Under the overhanging front of a hospital robot, a laser scanner pokes up from the base. This part fairs the overhang down to the scanner, so that the gap above it looks closed and can be wiped.

y is rearward from the drive axle, z above the floor:
- The overhang's underside is flat within 0.6 mm from y -328 to -152 and 290 mm wide. At y -266 it is at z 220, and it rises forward by 3 degrees.
- The scanner's head is round, centred at y -266, 46 mm across at its top, z 178. It scans level at z 164, and that plane must stay free.
- The overhang's height varies from robot to robot by a few millimetres. The part must never press on the scanner.
- No load but a cleaner's hand. No visible screws.
- Volume: 200 a year, no hardened moulds.

This is a light, smooth shell that carries nothing, so I thermoform it in 3 mm ABS and bond its rim to the underside. That leaves no screws to wipe round.

The rim is 236 x 124 mm, inside the flat area, with its front edge 2 mm short of where the flat ends. From there the sides sweep in to a small round end 39 mm lower. All walls lean, so the shell lifts off its tool. The end hangs at about z 181, some 17 mm above the scan plane.

A closed end would sit only 3 mm over the scanner, and an overhang hung low would press on it. I therefore open the end with a 56 mm hole. The 46 mm head then has 5 mm free all round, and if the overhang sits low, the scanner simply stands up into the hood. The hole is centred on the scanner, with the rim shifted 2 mm to allow for the 3 degree slope.

CAD program (FreeCAD, mm):

```python
"""Chin hood, drawn upside down: the middle of its rim is the origin, which lies on the overhang's underside at y -264 of the robot. Here z runs down, square to the underside, and y runs forward."""

import FreeCAD as App
import Part
from FreeCAD import Vector
import math

WALL = 3  # formed ABS
TOOL_PAST = 5
SCANNER_D = 50  # at the foot of the scanner's head, which tapers to 46 at its top
HOOD_ROWS = [(0, 118, -62, 62, 58, 58), (14, 90, -53, 53, 49, 49), (31, 54, -42, 42, 39, 39), (39, 31, -30, 30, 28, 28)]
HOOD_WAY = SCANNER_D + 6  # the hood is open underneath: the top of the scanner's head clears it by 5 all round, whatever the overhang's height


def outline(level, half, low, high, low_r, high_r):
    """A rounded oblong at z = level."""
    edges, sides = [], []
    for way, end, r in ((-1, low, low_r), (1, high, high_r)):
        centre = end - way * r
        on = lambda side, a: Vector(side * way * (half - r + r * math.sin(a)), centre + way * r * math.cos(a), level)
        middle = math.pi / 4
        edges.append([Part.Arc(on(1, math.pi / 2), on(1, middle), on(1, 0)).toShape(),
                      Part.LineSegment(on(1, 0), on(-1, 0)).toShape(),
                      Part.Arc(on(-1, 0), on(-1, middle), on(-1, math.pi / 2)).toShape()])
        sides.append((on(1, math.pi / 2), on(-1, math.pi / 2)))
    return Part.Wire([*edges[0], Part.LineSegment(sides[0][1], sides[1][0]).toShape(),
                      *edges[1], Part.LineSegment(sides[1][1], sides[0][0]).toShape()])


def between(xs, ys, x):
    k = min(max(sum(v <= x for v in xs) - 1, 0), len(xs) - 2)
    return ys[k] + (ys[k + 1] - ys[k]) * (x - xs[k]) / (xs[k + 1] - xs[k])


def flowing(rows, each=12):
    """Many rows, on curves that pass through the given ones and never overshoot them."""
    steps = [math.hypot(b[0] - a[0], max(abs(v - u) for u, v in zip(a[1:4], b[1:4]))) for a, b in zip(rows, rows[1:])]
    rates = [[(v - u) / h for u, v in zip(a, b)] for a, b, h in zip(rows, rows[1:], steps)]
    blend = lambda p, q, g, h: 3 * (g + h) / ((g + 2 * h) / p + (2 * g + h) / q) if p * q > 0 else 0
    slopes = [rates[0], *([blend(p, q, g, h) for p, q in zip(a, b)] for a, b, g, h in zip(rates, rates[1:], steps, steps[1:])), rates[-1]]
    return [tuple((1 + 2 * t) * (1 - t) ** 2 * a + t * (1 - t) ** 2 * h * p + t * t * (3 - 2 * t) * b + t * t * (t - 1) * h * q for a, b, p, q in zip(rows[k], rows[k + 1], slopes[k], slopes[k + 1]))
            for k, h in enumerate(steps) for t in (i / each for i in range(each))] + [rows[-1]]


def inward(rows, wall):
    """The rows of the face that lies one wall inside."""
    corner = math.sqrt(2) - 1
    reaches = [(half, -low, high, (half - low) / math.sqrt(2) - corner * low_r, (half + high) / math.sqrt(2) - corner * high_r) for _, half, low, high, low_r, high_r in rows]
    levels, lines = [r[0] for r in rows], []
    for line in zip(*reaches):
        ends = [(max(k - 1, 0), min(k + 1, len(rows) - 1)) for k in range(len(rows))]
        leans = [math.atan2(line[a] - line[b], levels[b] - levels[a]) for a, b in ends]
        moved = [(z - wall * math.sin(a), s - wall * math.cos(a)) for z, s, a in zip(levels, line, leans)]
        lines.append(list(zip(*(p for k, p in enumerate(moved) if all(p[0] < q[0] for q in moved[k + 1:])))))
    top = levels[-1] - wall
    out = []
    for z in [levels[0], *(z for z in max(lines, key=lambda l: l[1][0] - l[1][-1])[0] if levels[0] + 0.1 < z < top - 0.005), top]:
        half, low, high, low_c, high_c = (between(*line, z) for line in lines)
        out.append((z, half, -low, high, ((half + low) / math.sqrt(2) - low_c) / corner, ((half + high) / math.sqrt(2) - high_c) / corner))
    return out


def skin(rows, wall=0, count=12):
    """A smooth solid through the rows, along z. With wall: the room inside it, which runs on past the rim as the forming tool does."""
    rows = flowing(rows)
    if wall:
        run_on = [tuple(a + (a - b) * d / (rows[1][0] - rows[0][0]) for a, b in zip(rows[0], rows[1])) for d in (TOOL_PAST, TOOL_PAST / 2)]
        rows = inward(run_on + rows, wall)
    moves = [(b[0] - a[0], max(abs(v - u) for u, v in zip(a[1:4], b[1:4]))) for a, b in zip(rows, rows[1:])]
    leans = [math.atan2(*m) for m in moves]
    run = [0]
    for m, a, b in zip(moves, leans, leans[:1] + leans):
        run.append(run[-1] + math.hypot(*m) + 30 * abs(a - b))
    rim = (0.1, 0.25, 0.5)  # close sections keep the ends true
    picked = [[between(run, column, run[-1] * k / (count - 1)) for column in zip(*rows)] for k in (0, *rim, *range(1, count - 1), *(count - 1 - r for r in rim[:0:-1]), count - 1)]
    return Part.makeLoft([outline(*row) for row in picked], True, False, False, 8)


def hood_body(wall=0):
    return skin(HOOD_ROWS, wall)


def hood_opening(depth):
    return Part.makeCylinder(HOOD_WAY / 2, depth)


hood = hood_body()
hood = hood.cut(hood_body(WALL))
hood = hood.cut(hood_opening(2 * HOOD_ROWS[-1][0]))

result = hood
Part.show(result)
```
